- Carries a bank of hydraulic valves above the deck of a tracked machine.
- Valve bank: 32 kg, base 90 × 400 mm and 12 mm thick, held by four M8 × 20 screws at ±30 mm and ±190 mm from its middle. The underside of its base is to be 155 mm above the deck.
- Deck: 10 mm structural steel plate.
- Room: a wall 102 mm from the bank's middle line on one long side, a tank 147 mm away on the other.
- Shocks from driving over rubble: allow 3 g in any direction.
- Screws go in from above; the underside can't be reached once the machine is built.
- Under a hood, oily and warm. 30 a year.

A single bent bridge carries the bank and leaves its underside open. It is 8 mm S355 plate, laser-cut, bent to two equal angles and butt-welded right through along the middle of the top, ground flush, to a channel 150 mm wide, 155 mm high and 410 mm long, then welded to the deck along both legs. One piece bent twice would not come off a common press brake: inside, the legs are 147 mm and the top only 134 mm, so at the second bend the first leg's edge would have to pass (147 − 134) / √2 = 9 mm beyond the punch's middle. It stays 27 mm clear of the wall.

The thickness comes from the screws. An M8 × 20 through a 12 mm base leaves 8 mm, so the holes are tapped in the plate itself and no nuts are needed below.

Strength is no problem. At 3 g the bank pushes sideways with 32 × 9.81 × 3 = 942 N. Each leg bends with about 471 N × 78 mm = 37 N m, on a section modulus of 4,373 mm³: 8 MPa. The inside bend radius is 16 mm, twice the thickness.

CAD program (CadQuery, mm):

```python
"""Valve stand. z counts from the ground, with the deck's top at z = 465; x = y = 0 is the valve bank's middle."""

import cadquery as cq


def grid(xs, ys):
    return [(x, y) for x in xs for y in ys]


def both(value, middle=0):
    return (middle - value, middle + value)


BEND = 2  # inside bend radius, in thicknesses
FRAME_TOP = 455
STAND_T = 8
FLOOR_T = 10
FLOOR = FRAME_TOP + FLOOR_T
VALVE_Z = 620
VALVE_BOLTS = grid(both(30), both(190))


def block(width, top, r):
    """A block on the floor, as long as the stand, with its two long top edges rounded."""
    return (
        cq.Workplane("XY", origin=(0, 0, FLOOR))
        .box(width, 2 * 205, top - FLOOR, centered=(True, True, False))
        .edges("|Y and >Z")
        .fillet(r)
    )


result = (
    block(2 * 75, VALVE_Z, (BEND + 1) * STAND_T)
    .cut(block(2 * (75 - STAND_T), VALVE_Z - STAND_T, BEND * STAND_T))
    .faces(">Z")
    .workplane(origin=(0, 0, VALVE_Z))
    .pushPoints(VALVE_BOLTS)
    .hole(8, STAND_T)
)
```
